- Cover that closes the outer side of a caddy wheel and also keeps the wheel on its stub. It turns with the wheel.
- Datum: the wheel's inner edge, Z outward.
- Wheel: a round well, 147 mm across, with its floor at Z 25.5 and its rim at Z 46. A boss, 33.1 mm across, stands in it up to Z 29.7.
- Stub: fixed; a 7.6 mm nose on it ends at Z 33.3. A 3.5 mm screw clamps a 12 mm washer on this nose.
- Pushed on by hand force, without glue.
- Knocks from door frames; water and sun.
- 12,000 a year.

The washer is clamped on the fixed nose, so the cover must be trapped under it and yet turn. Its central floor lies from Z 30.0 to Z 33.0: 0.3 mm below the washer, and clear of the stub. An 8.2 mm hole passes the nose, and a 13 mm well takes the washer and the screw's head.

Ten ribs bear on the wheel's boss with about 0.05 mm of interference at its top and steady the cover. PP gives enough for that, and matches the wheel for weather.

The disc is 146 mm across and 2.6 mm thick. Its face lies at Z 45, 1 mm inside the wheel's rim, which takes the knocks first. Five pockets leave five spokes between them. Their floors rest on the well's floor at Z 25.5, so a push on the face goes straight into the wheel. All pockets draw outward from a two-part mould.

The part in build123d (millimetres):

```python
"""Wheel hub."""

import math
from build123d import *

CADDY_WHEEL_WIDE = 46
HUB_R = 73
SPOKES = 5
STUB_D, STUB_END, WHEEL_WEB = 26, 29.7, 25.5
CUT = Mode.SUBTRACT


def tan(degrees):
    return math.tan(math.radians(degrees))


def polar(r, degrees):
    return r * math.cos(math.radians(degrees)), r * math.sin(math.radians(degrees))


def rect(wide, high, r=0, at=(0, 0)):
    return [(at[0] + sx * wide / 2, at[1] + sy * high / 2, r) for sx, sy in ((1, -1), (1, 1), (-1, 1), (-1, -1))]


def outline(corners, inset=0, z=0):
    """A sketch from its corners (x, y, radius), with every side moved inward by inset."""
    spots = [Vector(c[0], c[1], z) for c in corners]
    hand = math.copysign(1, sum(a.cross(b).Z for a, b in zip(spots, spots[1:] + spots[:1])))
    turns = []
    for k, spot in enumerate(spots):
        a, b = (spot - spots[k - 1]).normalized(), (spots[(k + 1) % len(spots)] - spot).normalized()
        spot += Vector(-a.Y - b.Y, a.X + b.X) * (hand * inset / (1 + a.dot(b)))
        bend = math.atan2(a.cross(b).Z, a.dot(b))
        r = max(corners[k][2] - inset * math.copysign(1, bend * hand), 0.2) if corners[k][2:] and corners[k][2] else 0
        leg = r * math.tan(abs(bend) / 2)
        turns.append((spot - a * leg, spot + (b - a).normalized() * (r / math.cos(bend / 2) - r) if r else None, spot + b * leg))
    edges = []
    for (start, middle, end), following in zip(turns, turns[1:] + turns[:1]):
        if middle is not None:
            edges.append(Edge.make_three_point_arc(start, middle, end))
        if (following[0] - end).length > 1e-6:
            edges.append(Edge.make_line(end, following[0]))
    return Face(Wire(edges))


def tapered(corners, z0, z1, draft=1, inset=0, edge=0):
    """The sketch extruded from z0 to z1 with draft; edge rounds its far end."""
    near, far = outline(corners, inset, z0), outline(corners, inset + abs(z1 - z0) * tan(draft), z1)
    solid = Solid.make_loft([near.outer_wire(), far.outer_wire()], ruled=True) if draft else Solid.extrude(near, (0, 0, z1 - z0))
    return solid.fillet(edge, [e for e in solid.edges() if abs(e.position_at(0.5).Z - z1) < 1e-4]) if edge > 0 else solid


def turned(section):
    """A half section (r, z, radius) revolved about Z."""
    return Solid.revolve(Plane.XZ.location * outline(section), 360, Axis.Z)


def peg(d, z0, z1, at=(0, 0), draft=0.5):
    """A round boss or core pin, d across at z0 and drafted toward z1."""
    return Pos(*at) * turned([(0, z0), (d / 2, z0), (d / 2 - abs(z1 - z0) * tan(draft), z1), (0, z1)])


def rod(d, z0, z1, at=(0, 0)):
    return peg(d, z0, z1, at, 0)


def rib(a, b, thick, z0, z1, draft=0.5):
    """A rib from a to b, thick at its root z0."""
    run = (b[0] - a[0], b[1] - a[1])
    return Pos((a[0] + b[0]) / 2, (a[1] + b[1]) / 2) * Rot(0, 0, math.degrees(math.atan2(run[1], run[0]))) * tapered(rect(math.hypot(*run), thick), z0, z1, draft)


def around(solid, count, start=0):
    return [Rot(0, 0, start + 360 * k / count) * solid for k in range(count)]


def cut(*solids):
    add(list(solids), mode=CUT)


def join(*solids):
    add(list(solids))


def hub_pockets(inset):
    """The five pockets between the spokes."""
    half = 180 / SPOKES
    corners = [(*polar(35, 14 - half), 4), (*polar(67, 7 - half), 5), (75, 0, 48), (*polar(67, half - 7), 5), (*polar(35, half - 14), 4)]
    return around(tapered(corners, CADDY_WHEEL_WIDE - 0.5 - inset, WHEEL_WEB + 2.2 - inset, 9, -inset), SPOKES, 90)


face, seat, boss = CADDY_WHEEL_WIDE - 1, STUB_END + 3.3, STUB_D / 2 + 3.37
with BuildPart() as hub:
    revolve(Plane.XZ * outline([(0, face - 2.6), (HUB_R, face - 2.6), (HUB_R, face, 1.8), (0, face)]))
    join(*hub_pockets(2.2))
    cut(*hub_pockets(0))
    join(peg(17.6, face - 1, STUB_END + 0.3), *around(rib((boss, 0), (boss + 9, 0), 2, face - 1, WHEEL_WEB), 2 * SPOKES))  # the ribs grip the wheel's boss
    cut(peg(13, face + 1, seat), rod(8.2, STUB_END, face), turned([(21.4, face + 0.1), (21.8, face - 0.8), (23.2, face - 0.8), (23.6, face + 0.1)]))

result = hub.part
```
